The rear end of a servo motor needs a cover that also carries the resolver's stator. Take z = 0 on the housing's face, negative to the rear.

The face is 55 mm across, with a 32 mm bore, 2.3 deep, in line with the shaft. Three M3 threads lie on a 44 mm circle at 0, 120 and 240°. The resolver is 26.5 mm across and fills z = -10.5 to +1.5. It must sit true to the shaft and never turn in its seat; its case has a hole for an M3 set screw on the -x side at z = -3.5. The shaft's end screw reaches z = -15.1, with a 9 mm washer under it. A 4 mm lead leaves to the rear through a grommet with a 6 mm neck, 9 mm rims and a groove for a 1.5 mm wall; a 6.5 mm crimp collar on the lead stays inside.

We set the commutation by turning the resolver at least 5° each way. Keep out dust and splashes, and end before z = -35. 6,000 a year.

Resolver seat and centring spigot must share one axis, so the cap is turned from 6061 bar with both cut in one holding.

The spigot is 31.96 mm, 2 long. The seat is 0.03 under the resolver's 26.5 mm, a light shrink fit. An M3 thread through the 6 mm flange takes the set screw, which holds the resolver whatever the fit comes to. This thread leads into the seat past the O-ring, so the screw goes in with thread sealant.

The whole cap turns for setting. Its 53 mm flange has three 3.4 mm slots, 12° long on their centre line, so it moves 6° each way. A face groove 2.1 wide and 1.15 deep takes a 34 × 1.5 O-ring, squeezed by 23%, and seals at any angle.

Behind the seat the bore narrows to 25 mm, which stops the resolver, and runs to z = -17, clear of the end screw. The end wall is 1.5 mm for the grommet. Its 5.6 mm hole squeezes the grommet's neck onto the lead, and lies 7.9 mm off centre: the grommet's rim just fits the 25 mm room, and the crimp collar clears the end screw's head by 1.9 mm.

CAD program (CadQuery, mm):

```python
"""Resolver cap."""

import math

import cadquery as cq

FLANGE_T = 8
STEP_L, FRAME_L, HOUSING_L = 9, 51, 47
CAP_D, Z_CAP_END = 32, -135.5
Z_FRAME = -FLANGE_T - STEP_L
Z_HOUSING = Z_FRAME - FRAME_L
PAD_H = 2
M3_CLEAR = 3.4
M3 = (3, 0.5, 1.95)
PILOT_D = 32
PILOT_PLAY = 0.04
BRAKE_ANGLES = (0, 120, 240)
RESOLVER_D = 26.5
RESOLVER_GRIP = 0.03
Z_RESOLVER = -127.5
SET_SCREW_BACK = 3.5
CAP_FLANGE_D, CAP_FLANGE_T, CAP_SPIGOT_L, CAP_PCD, CAP_SLOT_SPAN, CAP_ROOM_D, CAP_WALL = 53, 6, 2, 44, 12, 25, 1.5
CAP_RING_ID = 34
CAP_GROOVE_W = 2.1
CAP_GROOVE_DEEP = 1.15
GROMMET_AT = (0, -7.9)
GROMMET_HOLE = 5.6
Z_PAD = Z_HOUSING - HOUSING_L - PAD_H


def polar(radius, angle):
    """The point (x, y) at a radius and an angle in degrees."""
    return radius * math.cos(math.radians(angle)), radius * math.sin(math.radians(angle))


CAP_END = Z_CAP_END - Z_PAD
PILOT_R = (PILOT_D - PILOT_PLAY) / 2
CAP_FRONT = [(PILOT_R - 0.3, CAP_SPIGOT_L), (PILOT_R, CAP_SPIGOT_L - 0.3), (PILOT_R, 0), (CAP_FLANGE_D / 2 - 0.3, 0), (CAP_FLANGE_D / 2, -0.3)]
CAP_BORE = [(RESOLVER_D / 2 + 0.3, CAP_SPIGOT_L), ((RESOLVER_D - RESOLVER_GRIP) / 2, CAP_SPIGOT_L - 0.3), ((RESOLVER_D - RESOLVER_GRIP) / 2, Z_RESOLVER - Z_PAD), (CAP_ROOM_D / 2, Z_RESOLVER - Z_PAD), (CAP_ROOM_D / 2, CAP_END + CAP_WALL)]
CAP_FILLET = 0.6

cap = (
    cq.Workplane("XZ")
    .moveTo(0, CAP_END)
    .lineTo(CAP_D / 2 - 0.5, CAP_END)
    .lineTo(CAP_D / 2, CAP_END + 0.5)
    .lineTo(CAP_D / 2, -CAP_FLANGE_T - CAP_FILLET)
    .tangentArcPoint((CAP_D / 2 + CAP_FILLET, -CAP_FLANGE_T), relative=False)
    .lineTo(CAP_FLANGE_D / 2 - 0.3, -CAP_FLANGE_T)
    .lineTo(CAP_FLANGE_D / 2, 0.3 - CAP_FLANGE_T)
    .polyline([*reversed(CAP_FRONT), *CAP_BORE, (0, CAP_END + CAP_WALL)], includeCurrent=True)
    .close()
    .revolve(360, (0, 0, 0), (0, 1, 0))
)

groove = cq.Workplane("XY").circle(CAP_RING_ID / 2 + CAP_GROOVE_W).circle(CAP_RING_ID / 2).extrude(-CAP_GROOVE_DEEP)
set_screw = cq.Workplane("YZ").center(0, -SET_SCREW_BACK).circle(M3[0] / 2).extrude(-CAP_FLANGE_D)
cap = cap.cut(groove).cut(set_screw)

# the slots let the whole cap turn 6 degrees each way, to set the commutation
slot_in, slot_out = (CAP_PCD - M3_CLEAR) / 2, (CAP_PCD + M3_CLEAR) / 2
slot = (
    cq.Workplane("XY")
    .moveTo(*polar(slot_out, -CAP_SLOT_SPAN / 2))
    .threePointArc((slot_out, 0), polar(slot_out, CAP_SLOT_SPAN / 2))
    .tangentArcPoint(polar(slot_in, CAP_SLOT_SPAN / 2), relative=False)
    .threePointArc((slot_in, 0), polar(slot_in, -CAP_SLOT_SPAN / 2))
    .tangentArcPoint(polar(slot_out, -CAP_SLOT_SPAN / 2), relative=False)
    .close()
    .extrude(-CAP_FLANGE_T)
)
for angle in BRAKE_ANGLES:
    cap = cap.cut(slot.rotate((0, 0, 0), (0, 0, 1), angle))

grommet = cq.Workplane("XY", origin=(*GROMMET_AT, CAP_END)).circle(GROMMET_HOLE / 2).extrude(CAP_WALL)
result = cap.cut(grommet)
```
